- Function: last gear of a robot's wheel drive, fixed to the turning hub and driven from inside the wheel at 14 to 1.
- Pinion: 15 teeth, module 1.25, 20 degrees, profile shift +0.3, 13.5 wide. Its axis is 140.625 from the wheel's, and it reaches from 12 inboard of the hub flange's face to 1.5 outboard of it.
- Hub: flange 96 across with a 59.97 spigot, and six 6.6 mm holes on a 78 circle. Screws come from the hub's outer side, through 10 mm of hub and disc.
- Fixed screw heads lie 11.7 inboard of the flange's face.
- Torque: 32 N m for hours, 90 N m at peak, both ways, at 46 rpm.
- Greased once, inside a closed wheel. The robot's mass is limited.
- Quantity: 120 a year.

The ratio gives 210 teeth, and the centre distance asks for a shift of -0.3 to match the pinion's. The gear comes out 264 mm across.

A face width of 10 leaves 1.7 mm to the fixed screw heads, and the wider pinion covers it fully. At 90 N m the tooth force is 90 / 0.131 = 686 N. With a form factor of 0.4, bending is 686 / (10 x 1.25 x 0.4) = 137 MPa. C45 carries that, and induction hardening of the teeth guards them against wear.

The blank is hobbed, hardened and then ground in its 60 mm bore, so that the teeth run true on the spigot after any distortion. A 0.5 chamfer leads the spigot in.

Six tapped M6 holes make the gear its own nut, as there is no room for nuts behind it. Six 58 mm windows take out 1.2 kg. They leave a rim of 14 mm under the teeth and spokes 28 mm wide.

The model, in CadQuery:

```python
"""Wheel gear. z points outboard, and the face at z = 10 seats on the hub's flange."""

import math
import cadquery as cq

HUB_BOLTS = (78, 6)
HUB_D = 60
MODULE = 1.25
GEAR_TEETH = 210
BACKLASH = 0.08
SHIFT = 0.3  # of the profile: outward on the pinion, inward on the gear
GEAR_T, GEAR_WINDOWS = 10, (6, 86, 58)  # windows: count, radius of their centres, diameter


def sin(degrees):
    return math.sin(math.radians(degrees))


def cos(degrees):
    return math.cos(math.radians(degrees))


def gear_profile(teeth, shift):
    """An involute spur wheel, 20 degrees, with a tooth on +x. Its root lies outside the base circle."""
    pitch = MODULE * teeth / 2
    base, tip, root = pitch * cos(20), pitch + (1 + shift) * MODULE, pitch - (1.25 - shift) * MODULE
    middle = (root + tip) / 2
    tooth = (math.pi / 2 + 2 * shift * sin(20) / cos(20)) * MODULE - BACKLASH

    def involute(r):
        return math.tan(math.acos(base / r)) - math.acos(base / r)

    def at(r, side, k):
        half = math.degrees(tooth / (2 * pitch) + involute(pitch) - involute(r))
        angle = 360 * k / teeth + side * half
        return (r * cos(angle), r * sin(angle))

    profile = cq.Workplane("XY").moveTo(*at(root, 1, -1))
    for k in range(teeth):
        profile = (
            profile.lineTo(*at(root, -1, k))
            .threePointArc(at(middle, -1, k), at(tip, -1, k))
            .lineTo(*at(tip, 1, k))
            .threePointArc(at(middle, 1, k), at(root, 1, k))
        )
    return profile.close()


count, radius, window = GEAR_WINDOWS
bolt_circle, bolts = HUB_BOLTS

gear = (
    gear_profile(GEAR_TEETH, -SHIFT)
    .extrude(GEAR_T)
    .faces(">Z")
    .workplane(origin=(0, 0, GEAR_T))
    .hole(HUB_D)
    .polarArray(bolt_circle / 2, 0, 360, bolts)
    .hole(6)  # tapped M6
    .polarArray(radius, 30, 360, count)
    .hole(window)
)

result = (
    gear.faces(">Z")
    .edges("%CIRCLE")
    .filter(lambda edge: abs(edge.radius() - HUB_D / 2) < 0.01)
    .chamfer(0.5)
)
```
